A hair claw's two jaws are pushed shut by this spring, which sits round their 2 mm hinge pin between lug faces 12 mm apart. Taking the middle of the hinge as datum, it bears on the handles in two closed-ended grooves 1.2 mm wide: one 5.1 mm below, to the right, the other 5.1 mm above, to the left, each running outward and 30° to the rear and ending 13.5 mm to the side and 5.8 mm behind the pin. It must give at least 65 N mm with the claw closed and no more than 230 N mm after the handles have swung 70° towards each other, keep its shape over daily use in a damp bathroom, and not trap hair; the claw sells 100,000 a year.

Spring steel wire of 1.1 mm fits the grooves with 0.05 mm a side. With 9.17 turns at 5.5 mm mean diameter in the closed claw, it gives 207,000 × 1.1⁴ / (10.8 × 5.5 × 9.17) = 557 N mm a turn. Set 50° wound when closed, that is 77 N mm, and 186 N mm after another 70°.

The stress is then 32 × 186 / (π × 1.1³) = 1,420 MPa, or 1,670 with curvature, against a strength of about 2,150, so it shouldn't take a set.

The coil is left-handed so that opening winds it up. In the closed claw it is 11.4 mm long, which leaves room to grow by the extra 0.2 turn, and its 4.4 mm bore stays far wider than the pin as it shrinks. Turns lie 0.02 mm apart, too close for a hair. The straight 13 mm legs leave the coil at a tangent, so one run on a wire former makes it. Made to the shape that it has in the closed claw, with its legs 120° apart, it would give no torque there. So the program draws it free of load, as it must be after the stress relief that follows coiling: its legs 170° apart, and 9.03 turns at 5.58 mm mean diameter. That heat winds the coil up by some degrees, so the former must be set to allow for them. At assembly a jig holds the spring wound up 50° until the pin is in. Brass plating slows rust but can't stop it at a pore or scratch, where the steel goes first, so plated samples need a spell in damp air before the first run. Baking follows the plating.

The part in CadQuery (millimetres):

```python
"""Spring, drawn free of load; the closed claw holds it wound up 50 degrees.

The origin is the coil's centre, in the closed claw 1.15 mm behind the pin's axis at the middle of the hinge; x runs right, y to the rear, z up.
"""

from math import cos, radians, sin
import cadquery as cq

WIRE, COIL_PITCH, FULL_TURNS = 1.1, 1.12, 9
LEG_L = 13
CLOSED_R, CLOSED_ANGLE = 2.75, 30  # coil radius and leg angle in the closed claw
PRELOAD = 50  # degrees that the closed claw winds it up; 0 draws it as it sits there
LEG_ANGLE = CLOSED_ANGLE - PRELOAD / 2
TURNS = FULL_TURNS + 2 * LEG_ANGLE / 360
COIL_R = CLOSED_R * (FULL_TURNS + 2 * CLOSED_ANGLE / 360) / TURNS  # the same wire in fewer turns
COIL_H, COIL_ARCS = TURNS * COIL_PITCH, 4 * FULL_TURNS


def leg_line(side=1):
    """The spring's right (1) or left (-1) leg, from the coil to its tip, about the coil's centre."""
    a = radians(LEG_ANGLE)
    start = cq.Vector(side * COIL_R * sin(a), -COIL_R * cos(a), -side * COIL_H / 2)
    return cq.Edge.makeLine(start, start + cq.Vector(side * cos(a), sin(a), 0) * LEG_L)


lower, upper = leg_line(1), leg_line(-1)
coil = cq.Wire.makeHelix(COIL_PITCH, COIL_H, COIL_R, lefthand=True).Edges()[0]
place = cq.Location((0, 0, lower.startPoint().z), (0, 0, 1), LEG_ANGLE - 90)
cuts = [coil.paramAt(k / COIL_ARCS) for k in range(COIL_ARCS + 1)]
arcs = [coil.trim(u0, u1).moved(place) for u0, u1 in zip(cuts, cuts[1:])]
path = cq.Workplane(obj=cq.Wire.assembleEdges(arcs))

spring = (
    cq.Workplane(cq.Plane(origin=arcs[0].startPoint(), normal=arcs[0].tangentAt(0)))
    .circle(WIRE / 2)
    .sweep(path, isFrenet=True, clean=False)
)
ends = [spring.faces("%PLANE").faces(side).val() for side in ("<Z", ">Z")]
for end, leg in zip(ends, (lower, upper)):
    leg_solid = cq.Solid.extrudeLinear(end, leg.endPoint() - leg.startPoint())
    spring = spring.union(cq.Workplane(obj=leg_solid), clean=False)

result = spring
```
